A small drone's centre frame is two flat plates with electronics between them. This part holds the plates apart around their edges.

- The plates are 2 mm phenolic laminate. Their facing sides stand 28 mm apart, a distance also set by metal arm clamps elsewhere in the frame.
- At each position both plates have a 2.7 mm hole on one common axis.
- An M2.5 × 6 button-head screw enters from outside each plate, tightened to 0.25 N m, which clamps with about 500 N.
- The top plate comes off for repairs while the bottom one stays assembled.
- Dry outdoor use, 0 to 40 °C.
- 16,000 a year, eight to a drone.

The part has to match the clamps' 28 mm and give each screw its own thread, so that the top plate can leave without loosening the bottom one. A plain pillar tapped from both ends does this. I turn it from 6061-T6 bar and anodise it.

The diameter follows from pressure on the laminate. A 5 mm bar with 0.3 mm chamfers bears on a ring from 2.7 to 4.4 mm, 9.5 mm²; 500 N gives 53 MPa. A 4 mm bar would leave 3.4 mm², nearly 150 MPa, too much for phenolic to bear lastingly.

Each hole is drilled 9.5 mm deep. The screw reaches only 4 mm in, so tap and chips have room below it. The two drill points leave about 7.5 mm solid in the middle, so the screws can never meet.

The model, in CadQuery:

```python
"""Frame spacer."""

import math
import cadquery as cq

M25 = 2.5
FRAME_GAP = 28
SPACER_D = 5
DRILL_DEPTH = 9.5
CONE = math.tan(math.radians(31))  # a 118 degree drill point


def drilled(d, mouth, depth):
    """A blind hole on the z axis, with the drill's point; a negative depth runs down."""
    return (
        cq.Workplane("XZ")
        .polyline([
            (0, mouth),
            (d / 2, mouth),
            (d / 2, mouth + depth),
            (0, mouth + depth + math.copysign(d / 2 * CONE, depth)),
        ])
        .close()
        .revolve(360, (0, 0), (0, 1))
    )


d = SPACER_D
length = FRAME_GAP
thread = M25

post = (
    cq.Workplane("XY")
    .circle(d / 2)
    .extrude(length)
    .edges("%CIRCLE")
    .chamfer(0.3)
    .cut(drilled(thread, 0, DRILL_DEPTH))
    .cut(drilled(thread, length, -DRILL_DEPTH))
)

result = post
```
